A 2 mm steel hood wall is cut away to give access to a machine's column, and the bare edge is both floppy and sharp to the hands that reach over it. This part stiffens and broadens that edge from inside the wall. With x rearward and z up, the edge runs from (−313, 411) to a corner at (300, 272), rounded to 90 mm, and on up to (488, 488). At x −313 a 2 mm thick upright flange is welded inside the wall, and at x 492 stands a cross wall; the part must leave both free. People lean on the edge in service. It sees sun and rain, and there is one in each of the hood's two side walls, so 120 a year.

An inward flange makes the edge stiff. A strip 24 mm wide and 2 thick, standing square to the wall, has 2 × 24³ / 12 = 2,300 mm⁴ against sideways bending. The same strip lying flat in the wall has 16.

Bending a flange out of the wall itself would mean forming a curved edge, so I make it a separate strip. It is laser-cut from DC01 and rolled once, through 62 degrees, at the 90 mm corner. Its face lies flush with the cut edge and gives the hand 24 mm to lean on instead of a raw 2 mm edge. Left as cut, though, the strip's inner edge and the wall's outer one would be sharp, and hands that reach over meet both. So the strip's long edges are rounded to at least 0.5 mm, while the blank is still flat. Those that meet the wall are rounded too, to keep the two sides alike, which leaves only a groove 0.5 mm wide beside the wall. The wall's outer edge belongs to the hood side, and I ask its designer to round that to at least 0.5 mm as well, before coating.

At the front it stops about 4 mm behind the upright flange, which leaves room for that flange's weld. Its upper end stays clear of the cross wall by about 2.5 mm. It is stitch-welded and coated with the hood. The piece is symmetrical across its width, so one drawing serves both sides.

The model, in OpenSCAD:

```openscad
/*
Notch rim. Drawn with the brief's x as x and its z as y; the strip's width lies along z, centred on 0.
*/

$fn = 360;

SHEET = 2;
NOTCH = [[-313, 411], [300, 272], [488, 488]];
NOTCH_R = 90;
RIM_W = 24;
EDGE_R = 0.5;  // at least, for the hands that reach over

eps = 0.01;

low = NOTCH[1];
to_cover = NOTCH[0] - low;
to_top = NOTCH[2] - low;
cover_angle = atan2(to_cover[1], to_cover[0]);
top_angle = atan2(to_top[1], to_top[0]);
bend_angle = 180 - (cover_angle - top_angle);
reach = NOTCH_R * tan(bend_angle / 2);  // from the corner to where the bend ends

module rounded(size) {
    offset(r = EDGE_R, $fn = 32)
        offset(delta = -EDGE_R)
            square(size);
}

// The strip's section, rounded on both sides, so that the piece fits either wall
module section() {
    translate([0, -RIM_W / 2])
        rounded([SHEET, RIM_W]);
}

// A straight length along x, with its far end rounded too
module leg(length) {
    intersection() {
        translate([-eps, 0, 0])
            rotate([90, 0, 90])
                linear_extrude(length + 1)
                    section();
        translate([-1, SHEET + 1, -RIM_W / 2])
            rotate([90, 0, 0])
                linear_extrude(SHEET + 2)
                    rounded([length + 1, RIM_W]);
    }
}

module rim() {
    translate(low) {
        rotate(top_angle) {
            translate([reach, -SHEET, 0])
                leg(norm(to_top) - reach);
            translate([reach, NOTCH_R, 0])
                rotate(-90 - bend_angle)
                    rotate_extrude(angle = bend_angle)
                        translate([NOTCH_R, 0])
                            section();
        }
        rotate(cover_angle)
            translate([reach, 0, 0])
                leg(0.99 * norm(to_cover) - reach);
    }
}

rim();
```
